Twenty-two display gears in a toy robot need one support that lets them turn freely and can be loaded by hand from the front. From the robot's centre line and the floor, the axes stand at 0/42, ±12.6/58.2, ±26.9/43.4, ±12.6/78.7, 0/94.8, ±8.6/108.9, 0/138.2, 0/172.7, ±14.2/187.4, ±33/148.3, ±44/136, ±47.9/124.1 and ±48.6/111.6 mm. Hubs are 7 mm long (12 at 0/138.2), with bores of 5.7 mm at the front that widen by 0.6° a side. A drive mesh pushes the lowest gear backward about 8 mm below its axis; that gear's tooth ring starts 3.4 mm in front of its hub's back face. Shell bosses with 2.2 mm screws clamp the support at ±28.6/187.5, ±28.5/128.5, ±31/66.5 and ±42/22, and a gearbox bracket takes screws at ±8/36.6. Eight 3.2 mm ribs of the front shell key the support at ±14/166.2, ±27.2/88, ±37.2/55 and ±43.3/38.5, and its foot drops over a 3 mm key on the gearbox lid, 30.2 mm above the floor. It also carries a sound board, screwed on at ±14.5/125 and 8.5 mm behind the plate, six 3 mm lamps (two facing forward at ±14.2/193.6, four facing down at ±46/148.3 and ±19.2/112.9) and forks for leads at -5/102 and 0/153. Indoor use, 200,000 a year.

All 22 axes must keep their centres, so one ABS moulding carries them: a 1.8 mm plate in the robot's outline, with a peg for each gear.

Each peg is 5.4 mm at its tip and drafted like the bore, which leaves 0.25 mm of play all along. A slot splits it, and two barbs 6.5 mm across hold the hub with 0.4 mm of end play. To pass the bore, each prong bends 0.4 mm. At about 1.3 mm thick and 7.4 mm long that strains it 1.5 × 1.3 × 0.4 / 7.4² = 1.4%, which ABS bears for one snap. Windows through the plate under the barbs let the mould form them without slides.

A pad behind the lowest gear, in line with its mesh, stops 0.05 mm short of the tooth ring and takes the thrust. The shell screws pass through 2.7 mm holes, wide enough for a pattern this large. The bracket's screws bite into two bosses. A 1.5 mm lip on the back locates the rear shell, and raised panels fill the space between gears.

The part in build123d (millimetres):

```python
"""Gear carrier, drawn face up: X across from the robot's centre line, Y up from the floor, Z forward from the plate's back."""

import math
from functools import cache
from build123d import *

WALL = 1.8
THIN = 1.2  # thickness of the lip and of the raised panels' side walls
DRAFT = 1
BOSS_DRAFT = 0.6
LEAD = 0.3  # lead-in at the mouth of a bore
PILOT_D = 1.8
FREE_D = 2.7
BOSS_D = 4.6
WELL_D = 4.8


def tan(degrees):
    return math.tan(math.radians(degrees))


def step(start, length, bearing):
    """The place that lies a length from start, at a bearing clockwise from +Y."""
    return start[0] + length * math.sin(math.radians(bearing)), start[1] + length * math.cos(math.radians(bearing))


def both(half):
    """A symmetric outline from one half, which runs clockwise from the centre line to the centre line."""
    return half + [(-x, y) for x, y in half[-2:0:-1]]


def sides(*places):
    return [(side * x, y) for x, y in places for side in (-1, 1)]


HEAD = both([(0, 207), (12, 206.5), (21, 204), (28, 199), (31.5, 192), (32, 185), (30.5, 178), (26, 172.5), (18, 170), (0, 169.5)]), [(-12, 188), (12, 188)], 3.2
EAR = [(24, 187), (25, 194), (29, 196.5), (32.8, 194.5), (33.6, 187), (32.8, 179.5), (29, 177.5), (25, 180)], [(28, 183), (28, 191)], 3
NECK = both([(0, 182), (10, 181), (14.5, 176), (15, 169), (14.5, 162), (10, 157), (0, 156)]), [(-4, 169), (4, 169)], 3.5
CHEST = both([(0, 165.5), (12, 165.8), (23, 166.3), (29.5, 164), (33.5, 157), (35.3, 146), (35.2, 135), (33, 127), (28, 122), (15, 120), (8, 116.5), (0, 115)]), [(-12, 141), (12, 141)], 3.1
WAIST = both([(0, 142), (20, 140), (29, 133), (28.6, 122), (25.8, 113), (25.2, 104), (24, 96), (16, 88), (0, 85)]), [(0, 104), (0, 125)], 3.6
SHOULDER = [(22, 154), (27.5, 162.5), (35, 166.6), (42, 165), (48.5, 159.5), (52.5, 152), (53.2, 146.5), (48, 143.5), (38, 142), (26, 144)], [(35, 154), (42, 152)], 2.8
ARM = ([(24, 148), (33, 160), (43, 158), (49.2, 151), (52.2, 143.5), (55.2, 136), (58, 127), (59.2, 118), (59.3, 110), (57, 103), (51, 100.5), (42, 100.5), (36.2, 102), (34.4, 108), (35.2, 117), (36.8, 122.2), (37.1, 126.4), (33.8, 130.2), (26.5, 135)],
       [(36, 147), (45, 136), (47.5, 124), (47, 112)], 3.5)
ANKLE = [(35, 30), (36.5, 41), (41, 43.5), (44.6, 41.5), (46.4, 32), (47.6, 22), (46.8, 16.5), (42, 15), (36.5, 18)], [(41, 21), (40.5, 37)], 4
THIGH = [(56, -4, 32.5, 22), (73.5, -3.5, 31.8, 22), (86, -3.5, 29.2, 21.3), (98, -4, 26.4, 20), (101, -4, 24.6, 18), (104, -3, 21, 13)], 3
SHIN = [(1, -9, 44.6, 34), (24, -9, 43.5, 33.5), (40, -9, 41.8, 31.5), (51, -7, 39.7, 28.7), (61, -5, 37.4, 26), (67, -3, 36, 23.5), (71, -2, 34.2, 19.5), (75, 0, 29.5, 13)], 3.3
SHELL_SCREWS = sides((28.6, 187.5), (28.5, 128.5), (31, 66.5), (42, 22))
KEYS, KEY_D = sides((14, 166.2), (27.2, 88), (37.2, 55), (43.3, 38.5)), 3.2  # wall ribs that key the carrier
MODULE = 1
SHIFT = 0.2
SPREAD = 0.5
LARGE, SMALL, CHEST_TEETH = 20, 12, 48
INPUT_AT = (0, 42)
LEG_BEARING, WAIST_BEARING = 38, 31.3  # at this waist angle the teeth of both sides agree
ANKLE_BEARING, EYE_BEARING, SHOULDER_BEARING, ARM_BEARINGS = 136, 44, 73, (138, 162, 177)
CARRIER_T, CARRIER_PLAY, LIP = 1.8, 0.35, 1.5
PEG_D = 5.4
PEG_FLAT = 2.1
PEG_SLOT = 1.5
PEG_NOSE = 2.2
END_PLAY = 0.2
BARB_D, BARB_W, BARB_WINDOW = 6.5, 2.6, (1.6, 3.4)
HUB_L = 7
CHEST_HUB_L = 12
TEETH_Z = 3.4
GEAR_Z = CARRIER_T + END_PLAY
UNDER_GEAR = 4.8  # the greatest height of what a gear's teeth pass over
THRUST_PAD = (0, INPUT_AT[1] - 7.6), (5, 2.2)  # behind the input gear, in line with its crown mesh
RELIEF, PANEL_T, PANEL_R, GEAR_ROOM = 2.6, 1.6, 0.8, 0.9
BROW = both([(0, 204), (10, 203.5), (18, 201.6), (24.5, 197.5), (20, 192), (0, 194.5)])
BROW_RIDGE = both([(0, 203), (4, 202), (8, 203), (13, 201), (17.5, 201.2), (17.5, 199.9), (13, 199.7), (8, 201.6), (4, 200.7), (0, 201.6)])
JEWEL = both([(0, 200.2), (2.2, 199.8), (4, 198), (2.2, 196.4), (0, 196)])
NOSE = (0, 189.8), (4.2, 10)
PANELS = [[(12, 180), (26.5, 183), (27.5, 179.5), (24, 174.8), (17, 172.8), (12, 172.6)],
          [(12, 162.5), (22, 163.2), (28, 161), (24, 153), (17, 155)],
          [(34, 163.8), (41.5, 162), (46.6, 157), (49, 152.6), (38, 152.6)],
          [(13, 122), (25, 124), (23.6, 117.2), (13, 117.2)],
          [(10, 105), (22.5, 105), (22.8, 97), (24, 90), (10, 88)],
          [(20, 63), (33, 62), (34.3, 57), (22, 52)],
          [(38, 118), (42, 122), (44, 104), (38.5, 104), (37, 109)]]
SEATED = 0.05
LID_Z = 30.2
FUNNEL = 0.5
KEY_W, SLOT_L, SLOT_PLAY = 3, 14, 0.1  # the carrier's foot on the lid
CARRIER_SCREWS = sides((8, 36.6))
BRACKET_LEAN = (CARRIER_SCREWS[0][1] - LID_Z) * tan(BOSS_DRAFT)  # its draft at the screws, which the carrier's bosses make up
COVER_Z = 31.7
WIRE_D, FORK, FORK_H = 0.8, (1.4, 3), 3
FORKS = [(-5, 102), (0, 153)]
LAMP_D, LAMP_FLANGE, EYE_LAMPS = 3, 3.8, sides((14.2, 193.6))
HOODED_LAMPS, HOOD, HOOD_ROOF = sides((46, 148.3), (19.2, 112.9)), (6.4, 7.6), 1  # they point down from hoods at the shoulders and the waist
HOODED_Z = UNDER_GEAR - HOOD_ROOF - LAMP_FLANGE / 2
BOARD_AT = (0, 125)
BOARD_Z = -8.5
BOARD_HOLES = sides((14.5, 0))


def centres(a, b):
    return MODULE * (a + b) / 2 + SPREAD


def mesh(at, teeth, turn, mate_at, mate_teeth):
    """The angle at which a gear stands in mesh with one that stands at turn."""
    line = math.degrees(math.atan2(mate_at[1] - at[1], mate_at[0] - at[0]))
    return line + 180 - (180 - teeth * (line - turn)) / mate_teeth


def display_train():
    """Every display gear by name: its place, teeth, angle and the gear that drives it."""
    train = {"input": (INPUT_AT, LARGE, 0, None)}

    def follow(name, driver, teeth, bearing):
        at, count, turn, _ = train[driver]
        place = step(at, centres(count, teeth), bearing)
        angles = [mesh(at, count, turn, place, teeth) + k * 360 / teeth for k in range(teeth)]
        train[name] = (place, teeth, min(angles, key=lambda a: abs((a + 180) % 360 - 180)), driver)

    hands = (("left", -1), ("right", 1))
    for hand, way in hands:
        follow(f"{hand} knee", "input", LARGE, way * LEG_BEARING)
        follow(f"{hand} ankle", f"{hand} knee", LARGE, way * ANKLE_BEARING)
        follow(f"{hand} thigh", f"{hand} knee", LARGE, 0)
    follow("hip", "right thigh", LARGE, -LEG_BEARING)
    for hand, way in hands:
        follow(f"{hand} waist", "hip", SMALL, way * WAIST_BEARING)
    follow("chest", "right waist", CHEST_TEETH, -math.degrees(math.asin(train["right waist"][0][0] / centres(SMALL, CHEST_TEETH))))
    follow("neck", "chest", LARGE, 0)
    for hand, way in hands:
        follow(f"{hand} eye", "neck", LARGE, way * EYE_BEARING)
        follow(f"{hand} shoulder", "chest", LARGE, way * SHOULDER_BEARING)
        limb = ("shoulder", "upper arm", "elbow", "forearm")
        for driver, name, bearing in zip(limb, limb[1:], ARM_BEARINGS):
            follow(f"{hand} {name}", f"{hand} {driver}", SMALL, way * bearing)
    return train


TRAIN = display_train()


def cone(at, d, z0, z1, draft=BOSS_DRAFT):
    """A round boss or core pin, d across at z0; it narrows toward z1, or widens if the draft is negative."""
    return Solid.make_cone(d / 2, d / 2 - tan(draft) * abs(z1 - z0), abs(z1 - z0), Plane((*at, z0), z_dir=(0, 0, z1 - z0)))


def rod(start, way, d, length):
    return Solid.make_cylinder(d / 2, length, Plane(start, z_dir=way))


def pilot(at, z0, z1):
    """The cored hole for a tapping screw that enters at z0."""
    return cone(at, PILOT_D, z0, z1)


def lead_in(d, z, way=1, at=(0, 0), size=LEAD):
    """The chamfer at the mouth of an upright bore, which runs from z along way."""
    return cone(at, d + 2 * size, z, z + way * (size + 0.1), 45)


def block(at, size, z0, z1, draft=DRAFT, corner=0.0):
    """A drafted block, of its full size at z0."""
    (wide, long), high, way = size, abs(z1 - z0), math.copysign(1, z1 - z0)
    lean = tan(draft) * high
    foot = Plane((at[0] - wide / 2, at[1] + way * long / 2, z0), x_dir=(1, 0, 0), z_dir=(0, -way, 0))
    solid = Solid.make_wedge(wide, high, long, lean, lean, wide - lean, long - lean, foot)
    return solid.fillet(corner, [e for e in solid.edges() if abs((e @ 0 - e @ 1).Z) > high / 2]) if corner else solid


def knots(outline):
    run = [0]
    for a, b in zip(outline, outline[1:] + outline[:1]):
        run.append(run[-1] + math.sqrt(math.dist(a, b)))
    return run


def ring(points, outline):
    return Wire([Edge.make_spline(points, periodic=True, parameters=knots(outline))])


def inward(outline, inset):
    """The points of a clockwise outline, moved in square to it."""
    curve = ring([Vector(p) for p in outline], outline).edge().geom_adaptor()
    ways = [Vector(curve.DN(u, 1)).normalized() for u in knots(outline)]
    return [Vector(p) + Vector(w.Y, -w.X) * inset for p, w in zip(outline, ways)]


def leg_rows(rows, inset, count=16):
    """Rows at even steps on curves through the given ones, moved in by a wall."""
    spans = [math.hypot(b[0] - a[0], b[2] - a[2], b[3] - a[3]) for a, b in zip(rows, rows[1:])]
    rates = [[(v - u) / h for u, v in zip(a, b)] for a, b, h in zip(rows, rows[1:], spans)]
    slopes = [rates[0], *([2 * p * q / (p + q) if p * q > 0 else 0 for p, q in zip(a, b)] for a, b in zip(rates, rates[1:])), rates[-1]]
    even = []
    for i in range(count):
        s, k = i * sum(spans) / (count - 1), 0
        while k < len(spans) - 1 and s > spans[k]:
            s, k = s - spans[k], k + 1
        t, h = s / spans[k], spans[k]
        even.append([(1 + 2 * t) * (1 - t) ** 2 * a + t * (1 - t) ** 2 * h * p + t * t * (3 - 2 * t) * b + t * t * (t - 1) * h * q
                     for a, b, p, q in zip(rows[k], rows[k + 1], slopes[k], slopes[k + 1])])
    near = [(even[max(k - 1, 0)], even[min(k + 1, count - 1)]) for k in range(count)]
    walls = [[inset * math.hypot(1, (b[i] - a[i]) / (b[0] - a[0])) for i in (1, 2, 3)] for a, b in near]
    return [(y, x0 + w0, x1 - w1, deep - wd) for (y, x0, x1, deep), (w0, w1, wd) in zip(even, walls)]


def pair(*bodies):
    return [b for one in bodies for b in (one, one.mirror(Plane.YZ))]


def flaring(at, size, z0, z1, corner):
    """A drafted block that is of its size at z0 and widens toward z1."""
    grow = tan(BOSS_DRAFT) * abs(z1 - z0)
    return block(at, [v + 2 * grow for v in size], z1, z0, BOSS_DRAFT, corner + grow)


def fork(at, leads, z0, z1):
    """Two prongs that hold leads side by side."""
    return [block((at[0] + way * (leads * WIRE_D + FORK[0]) / 2, at[1]), FORK, z0, z1) for way in (-1, 1)]


def figure(inset):
    """The robot's outline on the seam, without claws and feet."""
    faces = [Face(ring(inward(form[0], inset), form[0])) for form in (HEAD, NECK, CHEST, WAIST)]
    faces += pair(*(Face(ring(inward(form[0], inset), form[0])) for form in (EAR, SHOULDER, ARM, ANKLE)))
    for rows, _ in (THIGH, SHIN):
        edge = [Vector(x1, y) for y, _, x1, _ in leg_rows(rows, inset)]
        curve = Edge.make_spline(edge)
        faces.append(Face(Wire([curve, curve.mirror(Plane.YZ), *(Edge.make_line(p, Vector(-p.X, p.Y)) for p in (edge[0], edge[-1]))])))
    with BuildSketch() as outline:
        add([face if face.normal_at().Z > 0 else -face for face in faces])
    return outline.sketch


def tip_radius(teeth):
    return MODULE * (teeth / 2 + 1 + SHIFT)


def relief(inset):
    """The raised panels of the carrier, which keep clear of gears and bosses and have round corners."""
    inset += PANEL_R
    with BuildSketch() as panels:
        for corners in [BROW[::-1]] + [side for half in PANELS for side in (half[::-1], [(-x, y) for x, y in half])]:
            outline = Wire.make_polygon(corners)
            add(Face(outline.offset_2d(-inset, kind=Kind.INTERSECTION)))
        for at, teeth, *_ in TRAIN.values():
            with Locations(at):
                Circle(tip_radius(teeth) + GEAR_ROOM + inset, mode=Mode.SUBTRACT)
        with Locations(*SHELL_SCREWS):
            Circle(BOSS_D / 2 + 0.6 + inset, mode=Mode.SUBTRACT)
    return [Face(face.outer_wire().offset_2d(PANEL_R)) for face in panels.faces() if face.area > 2]


def barb_height(name):
    return GEAR_Z + (CHEST_HUB_L if name == "chest" else HUB_L) + END_PLAY


@cache
def barb_windows(barb):
    """The openings under a peg's two barbs, through which the mould forms them."""
    return [flaring(at, BARB_WINDOW, barb, 0, 0) for at in sides((PEG_FLAT + BARB_WINDOW[0] / 2, 0))]


@cache
def peg(barb):
    """A split peg with two barbs."""
    tip = barb + PEG_NOSE
    with BuildPart() as part:
        with BuildSketch(Plane.XY.offset(barb)):
            Circle(BARB_D / 2)
            Rectangle(2 * BARB_D, BARB_W, mode=Mode.INTERSECT)
        extrude(amount=PEG_NOSE)
        add(cone((0, 0), PEG_D, tip, CARRIER_T, -BOSS_DRAFT))
        with BuildSketch(Plane.XZ):  # lead-in
            Polygon((BARB_D / 2 + 0.3, barb - 0.1), (BARB_D, barb - 0.1), (BARB_D, tip), (PEG_FLAT, tip), align=None)
            mirror(about=Plane.YZ)
        extrude(amount=PEG_D, both=True, mode=Mode.SUBTRACT)
        add([flaring((0, 0), (PEG_SLOT, 2 * PEG_D), CARRIER_T, tip + 1, 0), *barb_windows(barb)], mode=Mode.SUBTRACT)
    return part.part


def hood(at):
    return block((at[0], at[1] + 1.6), HOOD, 0.5, UNDER_GEAR, DRAFT, 1.2)


def lamp_pocket(at):
    """The room under a hood for a lamp's flange and legs, and the round notch in which its body lies."""
    x, y = at
    seat, reach = LAMP_D + 0.2, 5.6
    return [flaring((x, y + 1.6), (LAMP_FLANGE + 0.3, 5.4), UNDER_GEAR - HOOD_ROOF, 0, 0),
            rod((x, y, HOODED_Z), (0, -1, 0), seat, reach) & block((x, y - reach / 2), (2 * seat, reach), HOODED_Z, UNDER_GEAR, 0),
            block((x, y - reach / 2), (seat, reach), 0, HOODED_Z, 0)]


@cache
def carrier_hollows():
    with BuildPart() as hollows:
        extrude(relief(THIN), amount=CARRIER_T + RELIEF - PANEL_T, dir=(0, 0, 1), taper=DRAFT)
    return hollows.part


BOARD_SCREWS = [(BOARD_AT[0] + x, BOARD_AT[1] + y) for x, y in BOARD_HOLES]

outline, foot, arch_w = figure(WALL + CARRIER_PLAY), COVER_Z - 0.2, 2 * 37.6
with BuildPart() as carrier:
    with BuildSketch():
        add(outline)
        Rectangle(arch_w, 2 * foot, mode=Mode.SUBTRACT)
        Rectangle(120, 2 * 17, mode=Mode.SUBTRACT)
        with Locations((0, LID_Z)):
            Rectangle(SLOT_L, 3, align=(Align.CENTER, Align.MIN))
            Rectangle(KEY_W + 2 * SLOT_PLAY, 4, mode=Mode.SUBTRACT)
            Trapezoid(KEY_W + 2 * (SLOT_PLAY + FUNNEL), FUNNEL, 45, align=(Align.CENTER, Align.MIN), mode=Mode.SUBTRACT)
    extrude(amount=CARRIER_T)
    with BuildSketch():  # the lip that locates the back shell
        add(outline)
        add(figure(WALL + CARRIER_PLAY + THIN), mode=Mode.SUBTRACT)
        Rectangle(120, 2 * 44, mode=Mode.SUBTRACT)
        with Locations(*SHELL_SCREWS):
            Circle(WELL_D / 2 + THIN + 1.5, mode=Mode.SUBTRACT)
        with Locations(*KEYS):
            Rectangle(2 * KEY_D + 2, KEY_D + 2, mode=Mode.SUBTRACT)
    extrude(amount=-LIP)
    extrude(relief(0), amount=CARRIER_T + RELIEF, dir=(0, 0, 1), taper=DRAFT)
    with BuildSketch(Plane.XY.offset(CARRIER_T + RELIEF)):
        Polygon(*BROW_RIDGE[::-1], align=None)
        Polygon(*JEWEL[::-1], align=None)
    extrude(amount=1)
    add(block(*NOSE, 0.5, CARRIER_T + RELIEF + 1, 5, 1))
    add([cone(at, BOSS_D, BOARD_Z, 0, -BOSS_DRAFT) for at in BOARD_SCREWS])
    add([prong for at in FORKS for prong in fork(at, 2, 0, -FORK_H)] + [hood(at) for at in HOODED_LAMPS])
    add([block(*THRUST_PAD, CARRIER_T, GEAR_Z + TEETH_Z - SEATED, DRAFT, 0.8), *(cone(at, BOSS_D, UNDER_GEAR, -BRACKET_LEAN, -BOSS_DRAFT) for at in CARRIER_SCREWS)])
    add([carrier_hollows(), *(body for at in HOODED_LAMPS for body in lamp_pocket(at))], mode=Mode.SUBTRACT)
    add([Pos(*at) * window for name, (at, *_) in TRAIN.items() for window in barb_windows(barb_height(name))], mode=Mode.SUBTRACT)
    add([Pos(*at) * peg(barb_height(name)) for name, (at, *_) in TRAIN.items()])
    for places, d in ((SHELL_SCREWS, FREE_D), (KEYS, KEY_D + 0.4), (EYE_LAMPS, LAMP_D + 0.2)):
        with Locations(*places):
            Cylinder(d / 2, 2 * CARRIER_T, mode=Mode.SUBTRACT)
    add([pilot(at, BOARD_Z, 0) for at in BOARD_SCREWS] + [pilot(at, -BRACKET_LEAN, UNDER_GEAR) for at in CARRIER_SCREWS] + [lead_in(KEY_D + 0.4, CARRIER_T, -1, at, FUNNEL) for at in KEYS], mode=Mode.SUBTRACT)

result = carrier.part
```
